- One bearing boss is wanted for all the slow pivots of a sweeper's broom lifts, ten per machine, 2000 a year.
- It carries two flanged plastic bushes for a 12 mm pin. Each has a 14 mm barrel, 11 mm long, and a flange 20 mm across and 1 mm thick.
- It is held in one of three neighbours: a 40 mm square tube bored 28.25 mm through both walls, a 12 mm plate bored 28.3 mm, or an 8 mm plate bored 28.3 mm.
- At the tube and the 12 mm plate, a channel-shaped link straddles boss and flanges. It is 43 mm wide inside.
- At the 8 mm plate, the pin is held at one end only, in an 8 mm thick hanger that stands 2 mm from the end of the boss.
- Load: up to 1 kN across the pin, swinging through small angles.
- Road dust and spray.

The link sets the length. Its 43 mm less two 1 mm flanges leaves 41 mm, so a 40 mm boss runs with 1 mm of play in all. That length also comes flush with both sides of the square tube, where it can be welded all round. The link's cheeks pass 1.5 mm from these welds, or 1 mm at the end of the play, so the welds are ground flush.

The outside is 28 mm, an easy fit in all three bores. The 14 mm bore takes the bushes from both ends and leaves 18 mm between them. The wall is 7 mm, thick enough to weld, and its end face fully backs the 20 mm flanges. In the link, which holds the pin at both ends, each bush sees 500 N on 12 × 11 mm, under 4 MPa. At the 8 mm plate the pin stands out from its hanger, whose middle is 11.5 mm from the middle of the nearer bush and 40.5 mm from that of the other. The nearer bush then sees 1 kN × 40.5 / 29 = 1.4 kN, or 10.6 MPa, and the other 0.4 kN the opposite way. So the bushes must be of a filled nylon rated for more than 11 MPa, as is common for slow swinging.

S235 welds readily to the frame parts. The boss is turned from bar in one simple program, and using the same piece everywhere makes a batch of 2000. Chamfers of 0.5 mm lead the bushes in.

The model, in CadQuery:

```python
"""Pin boss."""

import cadquery as cq

# for two flanged bushes 12 x 14
result = (
    cq.Workplane("XY", origin=(0, 0, -20))
    .circle(14)
    .circle(7)
    .extrude(40)
    .edges("%CIRCLE")
    .chamfer(0.5)
)
```
